- Closes the gap between the turning and the fixed half of a robot's wrist joint against splashes and steam, IP54.
- Datum: the fixed housing's end face, z = 0, flat from 71 to 82 mm diameter.
- Turning half: an aluminium collar of 72 mm diameter from z = −3 to −0.5, and behind it the next link's flat face at z = −3, 76 mm across.
- Motion: up to 180°/s, either way, with grease at the rubbing face.
- Nothing may stand out past the housing's 82 mm.
- It must drag little, as the drive senses collisions from its motor current.
- 1,800 a year.

The gap is only 3 mm and the joint turns slowly, about 0.13 m/s at the lip. A face lip is enough, and it drags less than a squeezed O-ring.

The ring turns with the collar. Its body is 2.7 × 1.8 mm, with a 71.4 mm bore that stretches by 0.8 % onto the collar and is bonded there. From it a lip about 1 mm thick leans out at 45°. As moulded the lip reaches 0.6 mm past the housing's face, so it bends when fitted and follows small errors in the gap. As moulded its edge ends at 80.4 mm diameter, 0.8 mm inside the housing's outline. On the joint the stretch moves the edge out by about 0.3 mm and the bend by about 0.4 mm, so only about 0.1 mm is left. A rubber moulding's tolerance can use that up, and some rings would then stand out past the 82 mm. Before the mould is made, the lip and the body's outside must move in by 0.4 mm, which puts the moulded edge at 79.6 mm diameter and makes the body 2.3 mm wide.

NBR stands the grease. The profile widens steadily toward the lip on both sides, so a simple two-plate mould opens without an undercut.

The model, in OpenSCAD:

```openscad
// Small gap ring.

$fn = 192;

GAP = 3;  // between a housing and the link that it turns
STRETCH = 0.3;
r = 41;
collar = 36;

// A V-seal, drawn as moulded: its bore is stretched and bonded onto the collar, and its greased lip bends against the housing.
module gap_ring_profile() {
    bore = collar - STRETCH;
    tip = r - 0.8;
    back = -1.2;
    bend = 0.6;
    lip = 1.45;
    root = tip - (bend - back);
    polygon([
        [bore, -GAP], [root, -GAP], [root, back], [tip, bend],
        [tip - lip, bend], [root - lip, back], [bore, back]
    ]);
}

rotate_extrude() gap_ring_profile();
```
